- The floor of a cabinet that carries a robot arm on a vehicle. Datum: its centre; x across, front at -y.
- Four steel posts, 30 x 50 tube, stand on it at x ±293.5, y ±238. Each pushes with up to 0.8 kN or pulls with 0.2 kN.
- It lies on an 8 mm plate, 560 x 580, with M8 threads at x ±240, y ±110.
- The cabinet's skin ends 1 mm above it: sides at x ±310, ends bowed to y ±432 with a radius of 425, corners bevelled.
- Units on M5 screws from above: controller at x ±204, y -100 and 10; computer at x ±109, y 270 and 360; electrical plate at x ±225, y -187; scanner columns 34 mm either way from x ±254, y -38.
- The scanners' heads, 76 across, pass down through it.
- The front door's magnetic catch stands on it, on two M3 screws from above, at x 261.6, y -326.9 and x 280.6, y -297.5.
- A battery, 270 x 172 overall, lifts out at y 148. Cables rise at y -245 in a bush for a 60 mm hole.
- 60 a year.

The posts need something to be welded to, and the units need threads with no access from below. A flat S235 plate gives both. It is laser cut, tapped, welded to the posts and coated with them.

It is 6 mm thick. That gives the M5 threads 1.2 diameters. The posts' middles stand 13.5 mm outside the plate below, which bends this one with 800 x 13.5 / (50 x 6² / 6) = 36 N/mm², little for S235.

The outline follows the cabinet 1.5 mm inside its outer face, so no edge shows beyond the skin.

Eighteen M5 threads take the units and the scanner columns, and there are two M3 threads near the right front corner. The four holes for the M8 screws are 9 mm.

The scanner holes are 80 mm, 2 mm clear round the heads. The hatch is 280 x 186 mm, which leaves 5 mm at the battery's ends and 7 mm at its sides. The cable hole is 60 mm, to fit its bush.

The part in build123d (millimetres):

```python
"""Base plate."""

import math
from types import SimpleNamespace as Sizes
from build123d import *

CLEAR = {3: 3.4, 4: 4.5, 5: 5.5, 6: 6.6, 8: 9, 10: 11, 12: 13.5}
CABINET = Sizes(half=310, side=263, corner=(262, 342), bow_angle=36, bow_r=425, z0=256, deck_z=760, deck_t=10, skin=1.5, bend_r=2)
CATCH = Sizes(along=-15, l=46, w=14, h=13, holes=35, foot=4)  # a magnet keeps the door's lower corner from rattling
BASE_T = 6
DECK_BOLT = Sizes(end_x=255, mid_x=225, plate_y=-187, screen_y=-287, screen_x=137)
CABLE_HOLE = Sizes(x=0, y=-245, d=60, clear=62, tube=59, bore=55.6, rim=70, lip=3, l=21)  # with its bush
HATCH = (280, 186, 10)  # over the battery, in this plate and the one below: width, length, corner
BASE_BOLT = Sizes(d=8, x=240, y=110)
HULL = Sizes(half=312, side=274, corner=(267, 339), nose=448, z0=25, top=232, wall=3, round=8, draft=2, seam=-38, seam_gap=2, opening=62)
SCANNER = Sizes(y=-338, w=84, body=40, hood=76, h=95, bolt=34, beam=67)  # hood: across its head; bolt: from its middle to its columns, either way
FLANK_SCANNER = Sizes(x=254, y=HULL.seam, column=50, hole=80, notch=84, bay=110, field=82)  # one hangs over each wheel, and looks out between shell and cabinet
BATTERY = Sizes(at=(0, 148), turn=0, box=(270, 140, 180), holes=(220, 158), handle=(130, 20, 45), grip=10, plug_x=-100, plug=(40, 30, 12))
ARM_CONTROLLER = Sizes(at=(0, -45), turn=90, box=(150, 390, 250), holes=(110, 408), way_out=0)  # ahead of the hatch, its sockets toward the side panels
COMPUTER = Sizes(at=(0, 315), turn=90, box=(120, 200, 70), holes=(90, 218), way_out=-190)  # behind the hatch
DOWN = (Align.CENTER, Align.CENTER, Align.MAX)
tan = lambda a: math.tan(math.radians(a))


def corners_of(a, b, at=(0, 0)):
    return [(at[0] + i * a / 2, at[1] + j * b / 2) for i, j in ((1, 1), (-1, 1), (-1, -1), (1, -1))]


def facing_up(z):
    return Plane.XY.offset(z)


def outline(points, plane=Plane.XY):
    """A polygon. A third number chamfers that corner, or rounds it if negative."""
    area = sum(a[0] * b[1] - a[1] * b[0] for a, b in zip(points, points[1:] + points[:1]))
    with BuildSketch(plane) as sketch:
        Polygon(*[p[:2] for p in (points if area > 0 else points[::-1])], align=None)
        for x, y, *edge in points:
            if edge and edge[0]:
                corner = sketch.vertices().sort_by_distance((x, y, 0))[0]
                chamfer(corner, edge[0]) if edge[0] > 0 else fillet(corner, -edge[0])
    return sketch.sketch


def inset(points, by):
    """An anticlockwise path, moved to its left; rounded corners stay concentric."""
    ways = [(Vector(*b[:2]) - Vector(*a[:2])).normalized() for a, b in zip(points, points[1:])]
    lefts = [Vector(-w.Y, w.X) for w in ways]
    moved = []
    for k, (x, y, *edge) in enumerate(points):
        a, b = lefts[max(k - 1, 0)], lefts[min(k, len(lefts) - 1)]
        shift = (a + b) * (by / (1 + a.dot(b)))
        moved.append((x + shift.X, y + shift.Y, *[min(e + by, -0.5) for e in edge]))
    return moved


def drill(plane, spots, d, depth):
    with Locations(*[plane.location * Pos(*spot) for spot in spots]):
        Cylinder(d / 2, depth, align=DOWN, mode=Mode.SUBTRACT)


def bow_path(by=0):
    """The front of the cabinet in plan, from the left side to the right, moved in by so much."""
    c, (x, y), r = CABINET, CABINET.corner, CABINET.bend_r + CABINET.skin
    path = [(-c.half - 3, -c.side, -r), (-x, -y, -r), (0, -y - x * tan(c.bow_angle), -c.bow_r), (x, -y, -r), (c.half + 3, -c.side, -r)]
    return inset(path, by) if by else path


def cabinet_plan(by):
    """Bowed ends and straight sides."""
    front = bow_path(by)
    (x0, y0, _), (x1, y1, _) = front[:2]
    half = CABINET.half - by
    side = y0 + (y1 - y0) * (-half - x0) / (x1 - x0)
    front = [(-half, side, -3), *[(x, y, min(r, -3)) for x, y, r in front[1:4]], (half, side, -3)]
    return outline(front + [(-x, -y, r) for x, y, r in front])


def bevel_plane(side):
    """The outer face of a bevelled corner: x across it, y up."""
    a, b = Vector(side * (CABINET.half + 3), -CABINET.side), Vector(side * CABINET.corner[0], -CABINET.corner[1])
    along = (a - b).normalized() * side
    return Plane((a + b) / 2 - along * side * 2, along, Vector(along.Y, -along.X))


CATCH_FRAME = bevel_plane(1).location * Pos(CATCH.along, CABINET.z0, -CABINET.skin - CATCH.w / 2) * Rot(-90, 0, 0)
CATCH_BOLTS = [tuple((CATCH_FRAME * Pos(side * CATCH.holes / 2, 0)).position)[:2] for side in (-1, 1)]
PLATE_DECK_BOLTS = [(side * DECK_BOLT.mid_x, DECK_BOLT.plate_y) for side in (-1, 1)]


def feet_of(unit):
    return corners_of(*(unit.holes[::-1] if unit.turn else unit.holes), unit.at)


BASE_BOLTS = corners_of(2 * BASE_BOLT.x, 2 * BASE_BOLT.y)
FLANK_SCANNERS = [(side * FLANK_SCANNER.x, FLANK_SCANNER.y) for side in (-1, 1)]
FLANK_COLUMNS = [spot for at in FLANK_SCANNERS for spot in corners_of(2 * SCANNER.bolt, 2 * SCANNER.bolt, at)]
BASE_THREADS = feet_of(ARM_CONTROLLER) + feet_of(COMPUTER) + PLATE_DECK_BOLTS + FLANK_COLUMNS

with BuildPart() as plate:
    with BuildSketch():
        add(cabinet_plan(CABINET.skin))
        with Locations((CABLE_HOLE.x, CABLE_HOLE.y)):
            Circle(CABLE_HOLE.d / 2, mode=Mode.SUBTRACT)
        with Locations(BATTERY.at):
            RectangleRounded(*HATCH, mode=Mode.SUBTRACT)
        with Locations(*BASE_BOLTS):
            Circle(CLEAR[BASE_BOLT.d] / 2, mode=Mode.SUBTRACT)
        with Locations(*FLANK_SCANNERS):
            Circle(FLANK_SCANNER.hole / 2, mode=Mode.SUBTRACT)
    extrude(amount=BASE_T)
    drill(facing_up(BASE_T), BASE_THREADS, 5, BASE_T)
    drill(facing_up(BASE_T), CATCH_BOLTS, 3, BASE_T)

result = plate.part
```
